This small collar sits on a cross axle, 4.7 mm across with 1.8 mm arms, and keeps wheels and gears in place along it. A set holds six, which makes 180,000 a year. It fills one 8 mm grid space beside an element that stands still, and turns at up to 320 rpm, dry. Beams next to it have 6.2 mm counterbores round a 4.9 mm hole. A frame's inner face has a groove across the hole instead, 6.2 mm wide, 0.8 mm deep and as high as the frame. The bush must enter neither. Pupils slide it on and off by hand. It has to hold when the whole 650 g vehicle is lifted by one wheel, a pull of 6.4 N along the axle.

Friction alone must hold 6.4 N, yet a hand has to move the bush, so the cross hole decides the design. It grips only two of the axle's four tips, by 0.09 mm over a ring 2.7 mm long in the middle, and less and less from there to the mouths, where 0.02 mm is left. Across the other two tips it is 4.85 mm wide and clear. The ring can then spring oval instead of having to stretch all round. I expect about 22 N when new, to be tested.

Acetal bears that lasting strain and slides well against its neighbours. The bush is injection moulded: the halves form its ends and the hole, and two side cores form the waist.

It is 7.8 mm long, which leaves 0.2 mm of play in its space. The flanges are 7.4 mm across, wider than a counterbore, so they run on the flat face round it. At a frame's groove they run on the flats at either side, 0.6 mm on each. Between them the waist narrows to 6.6 mm. Both mouths of the hole widen as a lead-in for the axle's arms. Across the gripped tips they reach only 4.68 mm, so there the 0.6 mm chamfer on the axle's end leads it in.

The part in CadQuery (millimetres):

```python
"""Bush."""

from math import radians, sqrt, tan
import cadquery as cq

THICK = 7.8  # an element along its holes
WIDE = 7.4  # a beam across its holes
AXLE, AXLE_ARM = 4.7, 1.8  # cross axle
SOCKET_FREE = AXLE + 0.15  # across the other two tips, so that the ring springs oval and a hand slides it on
SOCKET_TIGHT, SOCKET_WIDE = AXLE - 0.09, AXLE_ARM + 0.08  # where the grip alone keeps a piece in place; those pieces are acetal, which bears that strain, and their slots leave them room to spring
BUSH_WAIST = 3.3  # radius between a bush's flanges
LEAD_IN = 0.3
DRAFT = 0.6
GRIP_LONG = 2.7  # of a cross hole's ring


def turned(*points):
    """A solid of revolution about z, from (r, z) corners."""
    return cq.Workplane("XZ").polyline(points).close().revolve(360, (0, 0), (0, 1))


def both_ways(*points):
    """The (r, z) corners of the upper half, and their mirror image."""
    return [*points, *[(r, -z) for r, z in reversed(points) if z]]


def cross(plane, across, arm, along_y):
    """A cross with rounded tips, drawn on a workplane."""
    a = arm / 2
    x = sqrt((across / 2) ** 2 - a**2)
    y = sqrt((along_y / 2) ** 2 - a**2)
    return (
        plane.moveTo(x, -a)
        .threePointArc((across / 2, 0), (x, a))
        .lineTo(a, a)
        .lineTo(a, y)
        .threePointArc((0, along_y / 2), (-a, y))
        .lineTo(-a, a)
        .lineTo(-x, a)
        .threePointArc((-across / 2, 0), (-x, -a))
        .lineTo(-a, -a)
        .lineTo(-a, -y)
        .threePointArc((0, -along_y / 2), (a, -y))
        .lineTo(a, -a)
        .close()
    )


def cross_hole(long, tips, arm):
    """The kit's cross hole, which grips along x. It widens from its ring to a lead-in at its mouth (+z), and at the other end."""
    ring = min(GRIP_LONG, long / 2)
    flare = (long - ring) / 2
    grown = 2 * flare * tan(radians(DRAFT + 0.2))
    narrow = (tips, arm, SOCKET_FREE)
    mouth = (tips + grown, arm + grown, SOCKET_FREE + grown)

    hole = cross(cq.Workplane("XY", origin=(0, 0, -ring / 2)), *narrow).extrude(ring)
    upper = cross(cq.Workplane("XY", origin=(0, 0, ring / 2)), *narrow)
    upper = cross(upper.workplane(offset=flare), *mouth).loft()
    lower = cross(cq.Workplane("XY", origin=(0, 0, -long / 2)), *mouth).extrude(flare, taper=DRAFT + 0.2)
    hole = hole.union(upper).union(lower)
    for way in (1, -1):
        hole = hole.union(turned((0, way * (long / 2 - 2 * LEAD_IN)), (1.1, way * (long / 2 - 2 * LEAD_IN)), (2.1, way * long / 2), (0, way * long / 2)))
    return hole


long = THICK
flange = 1

part = turned(*both_ways((BUSH_WAIST, long / 2 - flange - 0.4), (WIDE / 2, long / 2 - flange), (WIDE / 2, long / 2), (0, long / 2)))

result = part.cut(cross_hole(long, tips=SOCKET_TIGHT, arm=SOCKET_WIDE))
```
